The deck is the worktop of a heated and refrigerated bath. The tank hangs under it and the control head stands on it. Origin: centre of the cabinet, level with the uprights' tops; x right seen from the rear, y forward, mm.
- Four uprights bear from below at x = ±99.1 to ±102.1, y = ±121, with M4 threads facing outward 10 below their tops. Together they carry at most 230 N.
- Cabinet sheets: outside x = ±103.3, y = ±197.5, ending 0.8 below the tops. Spills must run off outside them.
- Tank: inside x = ±73, y = −135 to 165. Samples enter in front of y = 29.
- Head: seals on x = ±96, y = −166 to 11.5. What hangs from it fills x = ±59.1, y = −124 to −1.6.
- Cable sleeve, 10 across: (53, −149).

Studs for tank and head are welded on later. Liquids run from −20 to 200 °C. Quantity: 1,500 yearly.

Hot oil, glycol and steam reach this surface, so it is 304 sheet, 1.5 mm, laser-cut, folded, welded at the corners and brushed.

Skirts 20 mm deep go down outside the cabinet sheets, so a spill runs off and not in. The end skirts cover the ends of the side skirts with a 0.2 mm gap. Folding alone would miss this need at the four corners: where the folds meet, it leaves an opening 3 mm square, partly over the cabinet sheets' edge, and a spill could run in there. So these openings are TIG-welded shut and ground flush before the deck is brushed. A copper backing keeps each weld level with the folds inside too, as the cabinet sheets' edge lies close below.

The top rests on the uprights, and the side screws only hold it there. Their holes are 5 mm for M4, because they lie across folds. A side skirt also works as a beam between uprights: half of 230 N spread over 242 mm gives 115 × 242 / 8 = 3,480 N·mm, and 1.5 × 20² / 6 = 100 mm³ brings that to 35 MPa.

Two openings serve better than one. The front one, 146 × 138 mm, is as wide as the tank. The rear one, 124 × 130 mm, clears what hangs from the head by 2.9 mm or more. The 27 mm bridge between them gives the head's seal 9.5 mm of land along its front.

CAD program (build123d, mm):

```python
"""Deck. Its top face is at z = 0, 1.5 above the uprights' tops."""

import math
from itertools import pairwise
from build123d import *

LOOSE_M4 = 5
DECK_X = 105
DECK_Y = 200
SKIRT = 20
DECK_T = 1.5
DECK_SCREW_Y, DECK_SCREW_DOWN = 121, 11.5
MOUTH_L, MOUTH_Y = 138, 98  # the bath's opening
WELL_W, WELL_L, WELL_Y = 124, 130, -63  # the opening under the head
TANK_W = 146
HARNESS = (53, -149)
SLEEVE_HOLE = 10.3
DOWN = (Align.CENTER, Align.CENTER, Align.MAX)
CUT = Mode.SUBTRACT
SIDES = (-1, 1)


def folded(t, *outside):
    """Section of bent sheet whose outside runs anticlockwise through these corners; the inner radius is t."""
    start, *ahead = map(Vector, outside)
    with BuildSketch() as section:
        with BuildLine():
            for corner, end in pairwise(ahead):
                back, on = (start - corner).normalized(), (end - corner).normalized()
                reach = 2 * t / math.tan(math.radians(back.get_angle(on) / 2))
                Line(start, corner + back * reach)
                start = corner + on * reach
                RadiusArc(corner + back * reach, start, -2 * t)
            Line(start, end)
            offset(amount=t, side=Side.LEFT)
        make_face()
    return section.sketch


def holes(plane, spots, d, depth):
    """Holes in the piece being built, from the plane inward."""
    with Locations(plane), Locations(*spots):
        Cylinder(d / 2, depth, align=DOWN, mode=CUT)


def corner_weld(t):
    """Carries two folds on until they meet, flush inside and out; the origin is where the axes of their arcs cross."""
    with BuildPart() as weld:
        with BuildSketch(Plane.XZ):
            Circle(2 * t)
            Circle(t, mode=CUT)
        extrude(amount=4 * t, both=True)
        with BuildSketch():  # one half, up to the mitre
            Polygon((0, 0), (4 * t, 0), (4 * t, 4 * t), align=None)
        extrude(amount=4 * t, mode=Mode.INTERSECT)
        mirror(about=Plane((0, 0, 0), z_dir=(1, -1, 0)))
    return weld.part


t = DECK_T
with BuildPart() as deck:
    for plane, half, run, gap in ((Plane.XZ, DECK_X, DECK_Y, t + 0.2), (Plane.YZ, DECK_Y, DECK_X, 0.4)):
        with BuildSketch(plane):
            add(folded(t, (half, -SKIRT), (half, 0), (-half, 0), (-half, -SKIRT)))
        extrude(amount=run - 2 * t, both=True)
        with BuildSketch(plane), Locations(*[(s * (half - t / 2), -SKIRT) for s in SIDES]):  # the skirts run on to close the corners below the folds
            Rectangle(t, SKIRT - 2 * t, align=(Align.CENTER, Align.MIN))
        extrude(amount=run - gap, both=True)
    for k, (x, y) in enumerate([(1, 1), (-1, 1), (-1, -1), (1, -1)]):  # welds shut the openings between the folds
        add(Pos(x * (DECK_X - 2 * t), y * (DECK_Y - 2 * t), -2 * t) * Rot(0, 0, 90 * k) * corner_weld(t))
    with BuildSketch():
        with Locations((0, MOUTH_Y)):
            RectangleRounded(TANK_W, MOUTH_L, 1.5)
        with Locations((0, WELL_Y)):
            RectangleRounded(WELL_W, WELL_L, 3)
    extrude(amount=-t, mode=CUT)
    holes(Plane.XY, [HARNESS], SLEEVE_HOLE, t)
    holes(Plane.YZ.offset(DECK_X), [(s * DECK_SCREW_Y, -DECK_SCREW_DOWN) for s in SIDES], LOOSE_M4, 2 * DECK_X)

result = deck.part
```
